To lock a drone's folding arm, a bar slides sideways-on in two 4 mm slots, cut in aluminium cheeks that stand 10 to 15 mm either side of its middle. A spring of 4 mm outside diameter pushes it with 13 to 20 N at mid-length, around a guide pin with an M2 thread. At the end of its travel the bar must wedge down onto two aluminium lugs, 4.6 to 9.9 mm either side of the middle, whose lands slope 10° to the slots and lie 1.3 mm from the bar's axis. The wedge runs dry; without friction it would press with about 75 N in all. Each end carries a hand knob with a 4 mm pilot bore, starting 15.3 mm from the middle and 1.7 mm deep, held by an M2.5 screw that reaches 4 mm into the bar. The yearly number is 1,800.

Bronze slides dry on aluminium without seizing, so I turn the bar from phosphor bronze, 3.96 mm in diameter for 0.04 mm of play in the slots. At 34 mm long it fills both knob bores.

Two flats are milled underneath, 1.3 mm off the axis and tilted 10° to match the lands. They bear on a face instead of a line, which slows wear. Each runs from 4.1 to 10.3 mm off the middle, covering its lug with 0.5 mm to spare at the inner end and 0.4 mm at the outer, while the bar stays round through most of each cheek.

At mid-length a third flat, 5 mm long, seats the spring, and an M2 thread through the bar takes the guide pin, which also keeps the sloping flats facing down. The ends are tapped M2.5, 4.7 mm deep, so the screw doesn't bottom.

The part in FreeCAD (millimetres):

```python
"""Lock bar. Along z, with the spring's flat on its +x side and the sloping soles on its +y side."""

import FreeCAD as App
import Part
from FreeCAD import Vector

M25 = 2.5
M2 = 2
PIN_D, PIN_PLAY = 4, 0.04
PIN_EDGE = 0.3
BAR_D, BAR_L, BAR_THREAD = PIN_D - PIN_PLAY, 34, 4.7
SOLE, SOLE_Y = 1.3, (4.1, 10.3)  # flats under the bar, one for each lug: off the axis, and along it
WEDGE = 10                  # slope of the soles and the lugs' lands to the slots; it runs dry and locks itself
SEAT, SEAT_L = 1.3, 5       # flat for the spring: off the axis, and length

bar = Part.makeCylinder(BAR_D / 2, BAR_L, Vector(0, 0, -BAR_L / 2))
bar = bar.makeChamfer(PIN_EDGE, [e for e in bar.Edges if isinstance(e.Curve, Part.Circle)])

cuts = [Part.makeBox(BAR_D, BAR_D, SEAT_L, Vector(SEAT, -BAR_D / 2, -SEAT_L / 2))]
for z in (SOLE_Y[0], -SOLE_Y[1]):
    sole = Part.makeBox(BAR_D, BAR_D, SOLE_Y[1] - SOLE_Y[0], Vector(-BAR_D / 2, SOLE, z))
    sole.rotate(Vector(0, 0, 0), Vector(0, 0, 1), WEDGE)
    cuts.append(sole)
cuts.append(Part.makeCylinder(M2 / 2, 2 * BAR_D, Vector(-BAR_D, 0, 0), Vector(1, 0, 0)))
for side in (1, -1):
    cuts.append(Part.makeCylinder(M25 / 2, BAR_THREAD, Vector(0, 0, side * BAR_L / 2), Vector(0, 0, -side)))

for tool in cuts:
    bar = bar.cut(tool)

result = bar.removeSplitter()
Part.show(result)
```
